Users of a rivet gun change its screwed nosepieces by hand, and the spanner for this has to live on the tool. The nosepieces have 10 mm hexagons, 6 mm high; three stand in a row 18.5 mm apart. About 3 N m tightens them.

The storage place is a soft pocket in the handle's cover, 18 mm deep, 11.5 mm wide and 2 mm thick. The pocket's inner face stands 1 mm proud of the cover's flat back, which runs on for 43 mm beyond the mouth. About 20 mm is free above that back when the handles are shut. The spanner must stay in when shaken and pull out with two fingers. It should cost next to nothing, at 50,000 a year.

A flat ring spanner from 2 mm C45 strip is the cheapest thing that turns a hexagon. It is pierced, cut out and cranked in one progressive die, then hardened and blackened.

The hexagon is 10.15 mm across flats, for an easy fit. The ring is 16.5 mm across, which leaves 2.4 mm of steel at the hexagon's corners. It clears the neighbouring nosepiece, whose corners come no nearer than 12.7 mm to the ring's centre. A ring grips all six sides, so it is less likely to round them than an open jaw.

The shank is 12 mm wide, 0.25 mm a side more than the soft pocket, and that squeeze holds it. From its end to the ring's centre is 52 mm, so 3 N m takes about 60 N at the end. A shallow 8° crank, 25 mm from the end and so just outside the pocket, drops the ring 1 mm to lie on the cover's back. The shank's end corners are rounded to find the pocket.

The model, in OpenSCAD:

```openscad
// Wrench.

$fn = 96;

HEX = 10;
WRENCH_W = 12;
WRENCH_T = 2;
RING_D = 16.5;  // a 10 mm spanner to ISO 691
RING_HEX = HEX + 0.15;
RING_AT = 52;
CRANK_AT = 25;
CRANK_ANGLE = 8;
CRANK = 1;
CRANK_R = 4;
eps = 0.01;

mid = WRENCH_T / 2;
run = CRANK / tan(CRANK_ANGLE);
bend_r = CRANK_R + mid;
bend = bend_r * tan(CRANK_ANGLE / 2);  // from a corner of the path to the end of its arc

// The shank runs along y from its end.
module wrench_outline() {
    corner_r = 2;
    difference() {
        union() {
            hull() {
                for (x = [-1, 1])
                    translate([x * (WRENCH_W / 2 - corner_r), corner_r])
                        circle(r = corner_r);
                translate([-WRENCH_W / 2, corner_r])
                    square([WRENCH_W, RING_AT - corner_r]);
            }
            translate([0, RING_AT])
                circle(d = RING_D);
        }
        translate([0, RING_AT])
            rotate(30)
                circle(d = RING_HEX / cos(30), $fn = 6);
    }
}

// The cranked path as [y, z] points, shifted sideways by s.
function path(s) = [
    [-eps, mid + s],
    for (a = [0 : CRANK_ANGLE / 8 : CRANK_ANGLE])
        [CRANK_AT - bend, mid - bend_r] + (bend_r + s) * [sin(a), cos(a)],
    for (a = [CRANK_ANGLE : -CRANK_ANGLE / 8 : 0])
        [CRANK_AT + run + bend, mid - CRANK + bend_r] - (bend_r - s) * [sin(a), cos(a)],
    [RING_AT + RING_D, mid - CRANK + s]
];

module cranked_sheet() {
    top = path(mid);
    bottom = path(-mid);
    rotate([90, 0, 90])
        linear_extrude(2 * RING_D, center = true)
            polygon(concat(top, [for (i = [len(bottom) - 1 : -1 : 0]) bottom[i]]));
}

module wrench() {
    intersection() {
        cranked_sheet();
        linear_extrude(4 * WRENCH_T, center = true)
            wrench_outline();
    }
}

wrench();
```
